- Conducts from a breaker pole's upper terminal to the fixed contact in its vacuum interrupter, and passes through the interrupter's end cup, where the vacuum must stay sealed.
- Datum: the contact's back, which has a socket 12 mm wide and 3 mm deep.
- End cup: 1.5 mm sheet with a 36 mm hole, its inner face 70 mm above the datum. Under that face lies a 1 mm metal shield with a 28.1 mm hole.
- Terminal: its seat is 101.5 mm above the datum, in a 28.2 mm pocket. An 11 mm screw hole leads through the 12 mm of copper above.
- Current: 1250 A, and 31.5 kA for 4 s. The contacts press with 3.1 kN.
- The interrupter is joined in a vacuum furnace. Afterwards the part above the cup is cast into epoxy.
- Three per breaker, 4500 a year.

Oxygen-free copper is needed because the stem is heated in a vacuum furnace and then stays in the vacuum: oxygen in ordinary copper could give off gas there. All its shapes are round, so it is turned.

The stem is 28 mm thick, or 616 mm², and carries 1250 / 616 = 2.0 A/mm². Round the thread in its top 537 mm² remain, with 2.3 A/mm². The contact force gives 3100 / 537 = 5.8 MPa there, which copper softened by the furnace still bears.

- **Collar:** 35.9 mm across and 1.5 mm thick, it fills the cup's hole flush and centres the stem. The shield, brazed across collar and cup, closes the 0.05 mm gap.
- **Spigot:** 11.9 mm across and 2.9 mm long, it centres the contact, which is brazed on the shoulder.
- **Top:** an M10 thread, 24 mm deep, lets a screw pull the silvered end face onto the terminal.

CAD program (FreeCAD, mm):

```python
"""Fixed stem. Up from the contact's back; its collar centres it in the end cup, and the end shield, brazed across both, seals them."""

import FreeCAD as App
import Part
from FreeCAD import Vector
from math import radians, tan

RAIL_Z = 3  # top of the rails on which the breaker's wheels run
LOWER_ARM_Z = RAIL_Z + 280
UPPER_ARM_Z = LOWER_ARM_Z + 275
BOTTLE_Z = 345
CUP_H = 10
CUP_T = 1.5
CUP_HOLE_R = 18
CERAMIC_L = 75
SHIELD_T = 1
BOTTLE_MID_Z = BOTTLE_Z + CUP_H + CERAMIC_L + SHIELD_T
BOTTLE_TOP_Z = 2 * BOTTLE_MID_Z - BOTTLE_Z
GAP = 9
CONTACT_T = 10
STEM_R = 14
STEM_THREAD = 24
SPIGOT_D = 12
SPIGOT_L = 3
STEM_SEAT_Z = UPPER_ARM_Z - 11
FIXED_SHIELD_Z = BOTTLE_TOP_Z - CUP_T


def section(points):
    """Half the section of a round piece about z: corners (radius, z)."""
    corners = [Vector(r, 0, z) for r, z in points]
    return Part.Face(Part.makePolygon(corners + corners[:1]))


COARSE = {4: 0.7, 5: 0.8, 6: 1, 8: 1.25, 10: 1.5, 12: 1.75, 16: 2}
TAP_DRILL = {4: 3.3, 5: 4.2, 6: 5, 8: 6.8, 10: 8.5, 12: 10.2, 16: 14}


def drilled_end(d, z, way):
    """Corners of a section where a blind hole ends in the drill's point."""
    return [(d / 2, z), (0, z + way * d / 2 * tan(radians(20)))]


def tap_hole(d, depth, z=0.0, way=1):
    """Corners of a section from the mouth of a blind thread at z to the axis; it is drilled three pitches deeper."""
    return [(d / 2, z), (d / 2, z + way * depth), (TAP_DRILL[d] / 2, z + way * depth)] + drilled_end(TAP_DRILL[d], z + way * (depth + 3 * COARSE[d]), way)


def spigot(z, way):
    """Corners of a stem's section, from the axis to the shoulder at z on which its contact is brazed."""
    r, end = SPIGOT_D / 2 - 0.05, z + way * (SPIGOT_L - 0.1)
    return [(0, end), (r - 0.5, end), (r, end - way * 0.5), (r, z)]


FIXED_STEM_Z = BOTTLE_MID_Z + GAP / 2 + CONTACT_T

shield, top = FIXED_SHIELD_Z - FIXED_STEM_Z, STEM_SEAT_Z - FIXED_STEM_Z
profile = section(spigot(0, -1) + [(STEM_R, 0), (STEM_R, shield), (CUP_HOLE_R - 0.05, shield), (CUP_HOLE_R - 0.05, shield + CUP_T), (STEM_R, shield + CUP_T), (STEM_R, top)]
                  + tap_hole(10, STEM_THREAD, top, -1))

result = profile.revolve(Vector(0, 0, 0), Vector(0, 0, 1), 360)
Part.show(result)
```
